The top opening of a drone's nylon body needs a stiff edge that ties six arm frames together and locks the lid. Datum: body axis, angles from the right-hand side, nose at 90°.
- Lies on a nylon rim that is flat out to a radius of 220.5 mm; batteries pass an opening of 199 mm radius.
- Twelve 4 mm rivets, 208 mm out along each arm line (every 60° from 0°) and 13 mm to either side.
- Each arm pushes inward with 780 N at peak thrust.
- Three lid hooks at radius 208.5: neck 5 mm, head 11 mm. They enter at 19°, 139° and 264° and turn back 8° to lock. Under the ring, the nylon is cut away 14 mm wide along each hook's path, so that the heads can turn.
- The lid's 3 mm sprung pin, at radius 234, drops in at 90° and slides over from 98°.
- The lid's gasket bears between radii 215.5 and 219.5.
- Outdoor use; the nylon swells with damp. Hands reach through the opening. 150 a year.

Keyholes cut in the nylon would change size with damp, so they go into a ring of 5052-H32 sheet, 2 mm thick. A laser cuts the whole outline in one go.

The ring runs from 199 to 220 mm in radius. Its narrowest place is at a hook's entry hole, 11.6 mm across, where (21 − 11.6) × 2 = 19 mm² is left. Six inward pushes of 780 N give a hoop force of about 780 N, so 41 MPa there from that force alone. Bending is worst at the arms, about 0.089 × 780 × 209 / 147 = 99 MPa for a ring on its own; the alloy yields at 193 MPa. The entry holes end at radius 214.3, which leaves the gasket an unbroken track.

The slots are 5.6 mm wide for the 5 mm necks, and their ends stop the lid. A tab at the nose is wide enough for the pin to ride on through the whole 8° before it finds its 3.8 mm hole. Outline and opening are chamfered 0.3 mm on both faces, for hands and battery wrapping.

The part in CadQuery (millimetres):

```python
"""Rim ring. It takes the six arms' thrust at the top of the body, and has the lid's keyholes and the hole for its lock."""

import math
import cadquery as cq

ARM_ANGLES = (120, 60, 0, 300, 240, 180)  # motors 1 to 6, clockwise from the front left
SHEET = 2
OPENING_R = 199
RIM_RING_R = 220
RIM_EDGE = 0.3  # chamfer of the ring's outline and opening, on both faces
HOOK_R, HOOK_ANGLES, LID_TWIST = 208.5, (11, 131, 256), 8  # no two gaps are alike, so that the lid goes on only where its pin locks
HOOK_NECK = 5
HOOK_HEAD = 11
HOOK_PLAY = 0.3
LOCK_R = 234
LOCK_ANGLE = 90
LOCK_TAB = 10
LOCK_PIN = 3
BULKHEAD_RIVETS = ((185, 208), 26)
FRAME_RIVET_HOLE = 4.1


def sin(degrees):
    return math.sin(math.radians(degrees))


def cos(degrees):
    return math.cos(math.radians(degrees))


def polar(r, degrees):
    return r * cos(degrees), r * sin(degrees)


def hook_slots(width, short=0):
    inner, outer = HOOK_R - width / 2, HOOK_R + width / 2
    slots = cq.Workplane("XY")
    for a in HOOK_ANGLES:
        start, middle, end = a + short, a + LID_TWIST / 2, a + LID_TWIST
        slots = (
            slots.moveTo(*polar(inner, end))
            .threePointArc(polar(inner, middle), polar(inner, start))
            .tangentArcPoint(polar(outer, start), relative=False)
            .threePointArc(polar(outer, middle), polar(outer, end))
            .close()
        )
    return slots.extrude(SHEET)


def rivet_spots(level):
    """The bulkheads' rivets, in the belly (0) or the rim (1)."""
    radii, pitch = BULKHEAD_RIVETS
    r = radii[level]
    return [
        (r * cos(a) - y * sin(a), r * sin(a) + y * cos(a))
        for a in ARM_ANGLES
        for y in (pitch / 2, -pitch / 2)
    ]


def lock_tab(*angles):
    """It stands out from a ring, round the places of the lock's pin."""
    length = LOCK_R + 2 * LOCK_TAB - OPENING_R - 5
    width = 2 * LOCK_TAB + LOCK_R * math.radians(angles[-1] - angles[0])
    return (
        cq.Workplane("XY")
        .center(LOCK_R + LOCK_TAB - length / 2, 0)
        .rect(length, width)
        .extrude(SHEET)
        .edges("|Z")
        .fillet(LOCK_TAB - 1)
        .rotate((0, 0, 0), (0, 0, 1), sum(angles) / len(angles))
    )


ring = (
    cq.Workplane("XY")
    .circle(RIM_RING_R)
    .extrude(SHEET)
    .union(lock_tab(LOCK_ANGLE, LOCK_ANGLE + LID_TWIST))
    .cut(cq.Workplane("XY").circle(OPENING_R).extrude(SHEET))
    .faces("|Z")
    .edges()
    .chamfer(RIM_EDGE)
    .cut(hook_slots(HOOK_NECK + 2 * HOOK_PLAY, math.degrees((HOOK_PLAY - 0.1) / HOOK_R)))  # the slot's end stops the hook
)

entries = [polar(HOOK_R, a + LID_TWIST) for a in HOOK_ANGLES]
result = (
    ring.faces(">Z")
    .workplane(origin=(0, 0, SHEET))
    .pushPoints(entries)
    .hole(HOOK_HEAD + 2 * HOOK_PLAY)
    .pushPoints(rivet_spots(1))
    .hole(FRAME_RIVET_HOLE)
    .pushPoints([polar(LOCK_R, LOCK_ANGLE)])
    .hole(LOCK_PIN + 0.8)
)
```
